Hangs a payload rail under a drone's damped cross plate. Each aircraft has four, so 6,000 a year.

- Datum: the rail's axis.
- Rail: laminate tube, 12 mm outside, 1 mm wall, not to be drilled. It must slide in at assembly and then stay put.
- Cross plate: 3 mm thick, underside 8 mm above the datum, with 2.8 mm holes 9.3 mm to either side. Screws can only be reached from above.
- On the outboard side, a vibration damper's flange begins 15.5 mm from the datum.
- Load: up to 85 N downward on one saddle in a 3 g landing.

One part has to hang the rail and grip it, with screws from above only. A slit clamp does both.

One M2.5 screw simply holds the saddle to the plate. The other passes the plate and the upper half of an ear, crosses a 1.5 mm slit and threads into the lower half, so tightening it also closes the 12.1 mm bore on the rail. The grip goes all round, which suits a thin laminate tube.

A bore of exactly the rail's own 12 mm would leave the rail no room to slide in, hence the extra 0.1 mm. Taking up that 0.1 mm closes the 1.5 mm slit by only about 0.3 mm at the bore.

The shape is the same all along the rail, so it is laser-cut from 8 mm 6061-T6 plate and drilled in a jig. The wall is 1.95 mm round the bore. The ears end at 12.4 mm, 3 mm short of the damper's flange, and are 10 mm deep, which gives the fixing screw plenty of thread. 85 N shared by two screws is about 43 N each, far below what M2.5 carries.

The model, in CadQuery:

```python
"""Saddle. A slit clamp that hangs the lower rail under the cross plate."""

import cadquery as cq

PZ = (0, 0, 1)
NZ = (0, 0, -1)
CLEAR = {2: 2.3, 2.5: 2.8, 3: 3.3, 4: 4.2}
RAIL_D = 12
SADDLE_L, SADDLE_R, SADDLE_SCREW, SLIT = 8, 8, 9.3, 1.5
SADDLE = [(-12.4, SADDLE_R), (-12.4, -2), (-8, -2), (-5, -SADDLE_R), (5, -SADDLE_R), (8, -2), (12.4, -2), (12.4, SADDLE_R)]
SADDLE_SLIT_Z = 3.5
# at, along, diameter, depth
SADDLE_BORES = [
    ((SADDLE_SCREW, 0, SADDLE_R), NZ, 2.5, 10),
    ((-SADDLE_SCREW, 0, SADDLE_R), NZ, CLEAR[2.5], 3.75),
    ((-SADDLE_SCREW, 0, -2), PZ, 2.5, 4.75),
]


def drill(body, bores):
    """Cuts the holes into the piece that is being built."""
    for at, along, d, depth in bores:
        plane = cq.Plane(origin=at, xDir=(1, 0, 0), normal=along)
        body = body.cut(cq.Workplane(plane).circle(d / 2).extrude(depth))
    return body


saddle = (
    cq.Workplane("XZ")
    .polyline(SADDLE)
    .close()
    .extrude(SADDLE_L / 2, both=True)
    .edges("|Y")
    .edges("<X or >X")
    .fillet(0.5)
    .edges("|Y")
    .edges("<Z")
    .fillet(6)
)

# the rail slides in before the slit is drawn shut
rail = cq.Workplane("XZ").circle(RAIL_D / 2 + 0.05).extrude(SADDLE_L, both=True)
slit = cq.Workplane("XY").box(12, 2 * SADDLE_L, SLIT).translate((-SADDLE_SCREW, 0, SADDLE_SLIT_Z))
saddle = saddle.cut(rail).cut(slit)

result = drill(saddle, SADDLE_BORES)
```
